Please draw the piece that keeps a sliding end stop from tipping out of its trough when a robot's column runs into it.

Take the front edge of the trough as zero. A machined cast-iron ledge starts there and runs 36 mm back, 188 mm long; it can be drilled and tapped 24 mm deep. The slider's face is 3 mm out from that edge. It has a groove 14 mm deep, from 2 mm below the ledge's level to 22 mm above it. The slider travels 67 mm to either side of the middle, and about 23 mm more as its buffer crushes.

In a run-in the slider's heel, 62 mm behind its centre, lifts against your part with about 47 kN. A turning flange passes 48 mm above the ledge, and the heads of its screws hang 12 mm below it. We need 1,000 a year, protected against rust.

A plain flat bar does this: 184 × 50 × 20 mm, laser-cut from S355 plate, drilled and zinc-plated. It overhangs the ledge by 15 mm and so enters the groove by 12, with 2 mm left at the bottom. Its thickness leaves 2 mm above and below, so the slider moves freely until it tips.

With the buffer crushed, the lifting heel is about 28 mm from the middle, so the bar holds it at both ends.

Five M12 screws stand 36 mm apart, 21 mm behind the middle of the overlap. The bar pries about its rear edge, 23 mm behind them, so together they hold 47 × 44 / 23 = 90 kN. Bending along the screw line is 47 kN × 21 mm on 7.8 cm³, or 127 MPa if the whole length shares it. If only half does, about 250 MPa is still under yield. The screw heads end 32 mm above the ledge, 4 mm below those that hang from the flange.

CAD program (CadQuery, mm):

```python
"""Stop keeper.

The origin lies on the ledge, in the middle of the screw line, 12 mm behind the trough's front edge; x runs back.
KEEPER_X and STOP_LEDGE give that point's place on the robot, from its turning axis and its floor.
"""

import cadquery as cq

CLEARANCE = {12: 13.5}

STOP_LEDGE = 210
KEEPER = 20
KEEPER_X = -226


def make_stop_keeper():
    return (
        cq.Workplane("XY")
        .center(-2, 0)
        .rect(50, 184)
        .extrude(KEEPER)
        .edges("|Z")
        .fillet(5)
        .faces(">Z")
        .workplane(origin=(0, 0, KEEPER))
        .pushPoints([(0, y) for y in range(-72, 73, 36)])
        .hole(CLEARANCE[12])
    )


result = make_stop_keeper()
```
